This is the front cover of a 32 mm air cylinder, through which the piston rod slides. Depths count inward from its outer face.
- Rod: 14 mm nominal, 13.92 before its chrome, which leaves it play in a 14 mm bore; sealed by a U-cup 14 x 18 x 2.8. Separate guides take the side load.
- Housing: a 34 mm mouth with a circlip in front of the cover. A 30 degree cone, about 1.2 deep, leads to a 33.4 seat.
- An O-ring, 30.5 x 1.5, must pass the circlip groove without being squeezed.
- Air enters through the housing wall from 6.2 to 9.2 deep and must flow inward.
- A spacer tube, 30 outside and 21 inside, starts at 10.2 deep. It must stay on the cover during assembly.
- Load: 2.5 kN outward through the spacer; 10 bar, proof 15.
- Greased once; 10,000 a year.

One turned piece of 6061-T6 can seal, guide the rod and hold the spacer. Bore, seat and both grooves are cut in one chucking, so they run true. Hard anodising lets the rod run directly in the bore, since it carries no side load.

A 33.9 rim stops on the housing's cone. The O-ring groove is 30.9 at its floor, which makes the ring 33.9 outside: free in the 34 mouth, squeezed by a sixth in the seat.

The flange ends at 5.4, ahead of the air inlet. Behind it a 28 mm neck leaves 2.7 mm all round for the air. The neck's end takes the stop load on about 240 mm², or 10 MPa.

A pilot, 21.04 across and 4 long, grips the spacer. Its inside is opened to 15, because the press fit would otherwise pinch the rod.

CAD program (CadQuery, mm):

```python
"""Collar. The front cover, in which the rod runs; z = 0 is its outer face. Air passes round its neck."""

import math
import cadquery as cq

ROD_D = 14
EDGE, RIM = 0.4, 0.3  # chamfers on edges and mouths, and on the covers' rims
LEAD, LEAD_ANGLE = 0.5, 30  # lead-ins of the pilot and of the rod's bore: radial size, angle to the axis
LEAD_L = LEAD / math.tan(math.radians(LEAD_ANGLE))
COVER_D = 34
COLLAR_SEAT_D = 33.4
GASKET_GROOVE_W = 2
COVER_PLAY = 0.1  # off the covers' diameter; the coats take half of it
COLLAR_L, COLLAR_FLANGE, COLLAR_NECK_D = 10.2, 5.4, 28
COLLAR_RIM, COLLAR_GASKET_Z = 1.2, 3.3  # the rim stops on the cone that leads the gasket into the seat
COLLAR_RELIEF_D = ROD_D + 2 * LEAD  # under the spacer, whose press fit would pinch the rod
COLLAR_GROOVE_D = 30.9
ROD_SEAL_OD = 18
ROD_SEAL_GROOVE_W = 3.2
ROD_SEAL_WALL = 1.5
SPACER_ID = 21
SPACER_PILOT_L, SPACER_PRESS = 4, 0.04  # the coats add 0.035 to the press


def tan(degrees):
    return math.tan(math.radians(degrees))


def lead_length(wide, narrow):
    """Length of a lead-in between two diameters."""
    return (wide - narrow) / 2 / tan(LEAD_ANGLE)


def ring_groove(outer, inner, start, wide):
    """The room of a groove between two diameters."""
    return cq.Workplane("XY").workplane(offset=start).circle(outer / 2).circle(inner / 2).extrude(wide)


rim, r = (COVER_D - COVER_PLAY) / 2, (COLLAR_SEAT_D - COVER_PLAY) / 2
neck, pilot, bore = COLLAR_NECK_D / 2, (SPACER_ID + SPACER_PRESS) / 2, ROD_D / 2
end, relief = COLLAR_L + SPACER_PILOT_L, COLLAR_RELIEF_D / 2
gasket_groove = ring_groove(COVER_D, COLLAR_GROOVE_D, COLLAR_GASKET_Z - GASKET_GROOVE_W / 2, GASKET_GROOVE_W)
seal_groove = ring_groove(ROD_SEAL_OD, ROD_D / 2, ROD_SEAL_WALL, ROD_SEAL_GROOVE_W)
collar = (
    cq.Workplane("XZ")
    .polyline([
        (bore + EDGE, 0), (rim - RIM, 0), (rim, RIM), (rim, COLLAR_RIM), (r, COLLAR_RIM + lead_length(COVER_D, COLLAR_SEAT_D)),
        (r, COLLAR_FLANGE - RIM), (r - RIM, COLLAR_FLANGE), (neck, COLLAR_FLANGE),
        (neck, COLLAR_L), (pilot, COLLAR_L), (pilot, end - LEAD_L), (pilot - LEAD, end), (relief + RIM, end), (relief, end - RIM),
        (relief, COLLAR_L), (bore, COLLAR_L - LEAD_L), (bore, EDGE),
    ])
    .close()
    .revolve(360, (0, 0, 0), (0, 1, 0))
    .cut(gasket_groove)
    .cut(seal_groove)
)

result = collar
```
